This is the fixed body of a rotary air feedthrough on a robot wrist. It feeds four air channels into a shaft that turns inside it at 110 rpm. Datum: centre of its lower face, z up.
- Shaft: diameter 45, with a 3.5 mm cross hole for each channel at z = 10.75, 17.75, 24.75 and 31.75.
- Bearings 40 × 52 × 7 at z = -6.5 to 0.5 (located by a 52 mm bore snap ring) and z = 41 to 48 (floating).
- Bought seal rings need grooves of 49.9 × 2.2.
- Air: 10 bar, M5 hose ports at the back (+y). Leakage must not cross the bearings.
- Below: a ring with bore 74, six M3 threads on a circle of 80 and a 3 mm pin at radius 42, 270°; a drum of bore 58 turns below z = -2.75.
- Above: a dust lip on diameter 60, z = 43 to 45.5; a turning face at z = 43 outside it.
- Front: two 16 mm posts at x = ±14.5, z = 13.5, seated at y = -40.5, each with an M6 screw and a 300 N knock 38.5 mm out.
- 400 a year.

At 400 a year I turn this from 6061-T6 bar. Both bearing seats, the bore and all inner grooves are finished in one chucking, so they share one axis.

Neighbouring channels share a seal: five seal grooves alternate with four air grooves, with lands of 1.2 mm between them. Where a 3 mm feed bore enters its 2.4 mm air groove, it cuts the land on either side to 0.9 mm. The bore is 45.4, which clears the shaft by 0.2 all round.

Outside the end seals, two galleries of diameter 49 collect leaking air. Each has a 2 mm bore to an M3 vent at the back, so the air leaves before it reaches a bearing.

The channels are 7 mm apart but a port's spot face is 10.5 across. In one column the faces would overlap, so the ports alternate between x = 6 and x = -6. Channel 1 has a second port at the side.

The necks that hold the bearings stand out at both ends. The upper one is 60 mm across and serves as the dust lip's track. The posts sit in flat pockets, so a knock is taken on a full face.

CAD program (CadQuery, mm):

```python
"""Housing."""

import cadquery as cq
from math import cos, radians, sin, tan


class Drilling:
    """A drilled hole; with size it is reamed, with size and pitch tapped."""

    def __init__(self, d, depth, mouth=0, size=0, length=0, pitch=0):
        self.d = d
        self.depth = depth      # to the end of the full diameter
        self.mouth = mouth      # 90 degree countersink
        self.size = size
        self.length = length    # reamed or tapped depth
        self.pitch = pitch


DRILL_POINT = 140
EDGE = 0.5              # usual chamfer
SMALL_EDGE = 0.3
RUN_GAP = 0.5           # between rotor and stator faces
TOOL_H = 18.5
RING_H = 21
HOUSING_H = 42.5
RING_Z = TOOL_H + RUN_GAP
HOUSING_Z = RING_Z + RING_H
SHAFT_Z = 30
BEARING_D = 52
BEARING_W = 7
OUTER_SHOULDER_D = 49
BEARING_FLOAT = 0.3
SNAP_D = 53.5
SNAP_W = 1.6
TRACK_D = 45
TRACK_L = 40.5
SHAFT_PILOT_L = 3.5
TRACK_FROM = SHAFT_PILOT_L + BEARING_W
TRACK_TO = TRACK_FROM + TRACK_L
DOWEL_FIT = 0.02       # dowels are this tight in one piece and this free in the other
CHANNEL_PITCH = 7
CHANNEL_Z = [HOUSING_H / 2 + CHANNEL_PITCH * (1.5 - k) for k in range(4)]
SEAL_Z = [HOUSING_H / 2 + CHANNEL_PITCH * (k - 2) for k in range(5)]
SEAL_GROOVE_D, SEAL_GROOVE_W, SEAL_LAND = TRACK_D + 4.9, 2.2, 1.2
AIR_GROOVE_D, AIR_GROOVE_W, FEED_D = 52, 2.4, 3
INLET_X, INLET_Y = (6, -6, 6, -6), 44.5
LOW_GALLERY = SEAL_Z[0] - SEAL_GROOVE_W / 2 - SEAL_LAND
TOP_GALLERY = SEAL_Z[-1] + SEAL_GROOVE_W / 2 + SEAL_LAND
VENT_BORE_D = 2
VENT_FACE_D = 6
VENT_PORT = Drilling(2.5, 6, 3.4, 3, 4.5, 0.5)
VENT_OFFSET = VENT_BORE_D / 2 + 0.1
VENTS_AT = [(INLET_X[0], INLET_Y, LOW_GALLERY - VENT_OFFSET), (INLET_X[1], INLET_Y, TOP_GALLERY + VENT_OFFSET)]
TOP_TRACK_D = 60
LIP_LEAD_IN = 1
PORT_FACE_D = 10.5
INLET = Drilling(4.2, 8, 5.4, 5, 6, 0.8)
PLUG_H = 3
HOUSING_D, HOUSING_BORE = 93.5, TRACK_D + 0.4
FACE_GROOVE_D, FACE_GROOVE_W, FACE_GROOVE_DEPTH, FACE_EDGE = 77.5, 1.5, 1, 0.2
LOW_NECK_D, LOW_NECK_L = 57, 9.5
LOW_SHOULDER = SHAFT_Z + TRACK_FROM - HOUSING_Z
TOP_SHOULDER = SHAFT_Z + TRACK_TO - HOUSING_Z - BEARING_FLOAT
TOP_NECK_END = TOP_SHOULDER + BEARING_FLOAT + BEARING_W
CHAMBER_D, HOUSING_PILOT_L, HOUSING_PILOT_PLAY = 74, 2, 0.1
HOUSING_SCREW_RADIUS, HOUSING_SCREW_ANGLES = 40, range(0, 360, 60)
HOUSING_SCREW_SEAT_D, HOUSING_SCREW_HOLE_D = 6, 3.4
HOUSING_SCREW_SEAT = 24
PIN_D = 3
RING_PIN_AT = (42, 270)
PIN_FREE = Drilling(2.8, 4.5, 3.6, PIN_D + DOWEL_FIT, 3.5)
FRONT_THREAD_Z, FRONT_THREAD = 33, Drilling(4.2, 10, 7, 5, 8, 0.8)
GAUGE_ANGLE, GAUGE_RADIUS = 50, 44.5    # second port of channel 1, plugged
POST_D = 16
POST_L = 38.5
POST_X, POST_Y, POST_Z = 14.5, -40.5, 13.5
POST_THREAD = Drilling(5, 12.5, 6.6, 6, 10.7, 1)


def polar(radius, angle):
    return radius * cos(radians(angle)), radius * sin(radians(angle))


def circle_of(radius, angles):
    return [polar(radius, angle) for angle in angles]


def bottom(x, y, z):
    return cq.Location((x, y, z), (180, 0, 0))


def front(x, y, z):
    return cq.Location((x, y, z), (90, 0, 0))


def back(x, y, z):
    return cq.Location((x, y, z), (-90, 0, 0))


def radial(radius, angle, z):
    return cq.Location((0, 0, 0), (0, 0, angle)) * cq.Location((radius, 0, z), (0, 90, 0))


def turned(*outline):
    """A turned piece, from the (diameter, z) corners of its half section."""
    return (
        cq.Workplane("XZ")
        .polyline([(d / 2, z) for d, z in outline]).close()
        .revolve(360, (0, 0, 0), (0, 1, 0))
    )


def groove(inner_d, outer_d, middle, width):
    low, high = middle - width / 2, middle + width / 2
    return turned((inner_d, low), (outer_d, low), (outer_d, high), (inner_d, high))


def drill(hole):
    """The tool for a Drilling, pointing down from the origin."""
    neck = hole.size or hole.d
    outline = [(0, 0), (hole.mouth, 0), (neck, (neck - hole.mouth) / 2)] if hole.mouth else [(0, 0), (neck, 0)]
    if hole.size:
        outline += [(hole.size, -hole.length), (hole.d, -hole.length)]
    outline += [(hole.d, -hole.depth), (0, -hole.depth - hole.d / 2 / tan(radians(DRILL_POINT / 2)))]
    return turned(*outline)


def spot_face(d, height):
    """The tool that clears a round face, upward from the origin."""
    return cq.Workplane("XY").circle(d / 2).extrude(height)


def cut_at(body, places, *tools):
    """Cuts all the tools at each place."""
    for place in places:
        for tool in tools:
            body = body.cut(tool.val().moved(place))
    return body


HOUSING_PILOT_D = CHAMBER_D - HOUSING_PILOT_PLAY
HOUSING_TOP_SIDE = [
    (TOP_TRACK_D - LIP_LEAD_IN, TOP_NECK_END), (TOP_TRACK_D, TOP_NECK_END - LIP_LEAD_IN), (TOP_TRACK_D, HOUSING_H),
    (HOUSING_D - 2 * EDGE, HOUSING_H), (HOUSING_D, HOUSING_H - EDGE)]
HOUSING_UNDERSIDE = [
    (LOW_NECK_D - 2 * SMALL_EDGE, -LOW_NECK_L), (LOW_NECK_D, SMALL_EDGE - LOW_NECK_L), (LOW_NECK_D, -HOUSING_PILOT_L),
    (HOUSING_PILOT_D - 2 * SMALL_EDGE, -HOUSING_PILOT_L), (HOUSING_PILOT_D, SMALL_EDGE - HOUSING_PILOT_L),
    (HOUSING_PILOT_D, 0), (HOUSING_D - 2 * SMALL_EDGE, 0), (HOUSING_D, SMALL_EDGE)]
HOUSING_LOW_SEAT = [
    (BEARING_D + 2 * EDGE, -LOW_NECK_L), (BEARING_D, EDGE - LOW_NECK_L), (BEARING_D, LOW_SHOULDER),
    (OUTER_SHOULDER_D, LOW_SHOULDER), (OUTER_SHOULDER_D, LOW_GALLERY), (HOUSING_BORE, LOW_GALLERY)]
HOUSING_TOP_SEAT = [
    (BEARING_D + 2 * EDGE, TOP_NECK_END), (BEARING_D, TOP_NECK_END - EDGE), (BEARING_D, TOP_SHOULDER),
    (OUTER_SHOULDER_D, TOP_SHOULDER), (OUTER_SHOULDER_D, TOP_GALLERY), (HOUSING_BORE, TOP_GALLERY)]
SNAP_Z = LOW_SHOULDER - BEARING_W - SNAP_W / 2
INNER_GROOVES = (       # diameter, middle, width
    [(SNAP_D, SNAP_Z, SNAP_W)] + [(SEAL_GROOVE_D, z, SEAL_GROOVE_W) for z in SEAL_Z] + [(AIR_GROOVE_D, z, AIR_GROOVE_W) for z in CHANNEL_Z])
FEED = Drilling(FEED_D, INLET_Y - TRACK_D / 2)      # from a port into its ring groove
VENT_BORE = Drilling(VENT_BORE_D, FEED.depth)

housing = turned(*HOUSING_TOP_SEAT[::-1], *HOUSING_TOP_SIDE, *HOUSING_UNDERSIDE[::-1], *HOUSING_LOW_SEAT)
# Grooves for the snap ring, the seals and the air
for d, middle, width in INNER_GROOVES:
    housing = housing.cut(groove(TRACK_D, d, middle, width))
# A shallow groove in the top face, outside the turning face above
inner, outer, floor = FACE_GROOVE_D - FACE_GROOVE_W, FACE_GROOVE_D + FACE_GROOVE_W, HOUSING_H - FACE_GROOVE_DEPTH
housing = housing.cut(turned(
    (inner - 2 * FACE_EDGE, HOUSING_H), (inner, HOUSING_H - FACE_EDGE), (inner, floor),
    (outer, floor), (outer, HOUSING_H - FACE_EDGE), (outer + 2 * FACE_EDGE, HOUSING_H)))
screws = circle_of(HOUSING_SCREW_RADIUS, HOUSING_SCREW_ANGLES)
housing = (
    housing.copyWorkplane(cq.Workplane("XY", origin=(0, 0, HOUSING_H)))
    .pushPoints(screws)
    .hole(HOUSING_SCREW_HOLE_D)
    .pushPoints(screws)
    .cskHole(HOUSING_SCREW_SEAT_D, HOUSING_SCREW_SEAT_D + 2 * FACE_EDGE, 90, HOUSING_H - HOUSING_SCREW_SEAT)
)
housing = cut_at(housing, [bottom(*polar(*RING_PIN_AT), 0)], drill(PIN_FREE))
housing = cut_at(
    housing, [front(-POST_X, POST_Y, POST_Z), front(POST_X, POST_Y, POST_Z)],
    spot_face(POST_D, POST_L), drill(POST_THREAD))
housing = cut_at(housing, [front(0, -HOUSING_D / 2, FRONT_THREAD_Z)], drill(FRONT_THREAD))
# Four inlets at the back
inlets = [back(x, INLET_Y, z) for x, z in zip(INLET_X, CHANNEL_Z)]
housing = cut_at(
    housing, inlets + [radial(GAUGE_RADIUS, GAUGE_ANGLE, CHANNEL_Z[0])],
    spot_face(PORT_FACE_D, PLUG_H), drill(INLET), drill(FEED))
# The two galleries' vents
housing = cut_at(
    housing, [back(*at) for at in VENTS_AT],
    spot_face(VENT_FACE_D, PLUG_H), drill(VENT_PORT), drill(VENT_BORE))

result = housing
```
